Five batteries of 3.7 kg stand side by side in a tray at the nose of a slope mower, and this part must hold them down even if the machine rolls over. Each is 87 mm wide and 110 mm high, and the row reaches 230.5 mm to each side of the middle; two M6 screws pass down through 12 mm spacer tubes at 137 mm each side, and the tubes stop the part 113.3 mm above the tray's floor, on a foam pad 30 mm wide. The hood leaves 40 mm above that level, and 300 a year are needed.

Upside down, the three inner batteries press on the clamp between its screws with 109 N. That bends it by at most about 3.9 N m at the middle.

A flat strip 34 mm wide and 1.5 mm thick has a section modulus of 13 mm³ and would see 300 MPa, so it would yield. With both long edges folded up by 16 mm, the same sheet has about 197 mm³ and sees 20 MPa, which leaves room for shocks. The lips point upward, so that the flat underside carries the pad, and they stay well below the hood.

At 444 mm it reaches across nearly the whole of both outer batteries. Two 6.6 mm holes take the screws. DC01 is cheap and folds well; the piece is laser-cut, bent twice and powder-coated against acid and damp.

CAD program (FreeCAD, mm):

```python
"""Battery clamp."""

import FreeCAD as App
import Part
from FreeCAD import Vector

TRAY = (153, 464, 25)
TRAY_T = 1.5
CLAMP_SCREW_Y = 137
CLEAR = {3: 3.4, 4: 4.5, 5: 5.5, 6: 6.6, 8: 9, 10: 11, 12: 13.5, 16: 17.5}


def rounded_block(width, length, height, z, r):
    """Block centred on x and y, standing on z, with its long bottom edges rounded."""
    block = Part.makeBox(width, length, height, Vector(-width / 2, -length / 2, z))
    edges = [e for e in block.Edges
             if abs(e.CenterOfMass.z - z) < 1e-6 and abs(e.CenterOfMass.y) < 1e-6]
    return block.makeFillet(r, edges)


def make_battery_clamp():
    length = TRAY[1] - 20
    # channel with inside bend radius TRAY_T
    outer = rounded_block(34, length, 16, 0, 2 * TRAY_T)
    inner = rounded_block(34 - 2 * TRAY_T, length, 16, TRAY_T, TRAY_T)
    clamp = outer.cut(inner)
    for y in (-CLAMP_SCREW_Y, CLAMP_SCREW_Y):
        clamp = clamp.cut(Part.makeCylinder(CLEAR[6] / 2, 40, Vector(0, y, -20)))
    return clamp.removeSplitter()


result = make_battery_clamp()
Part.show(result)
```
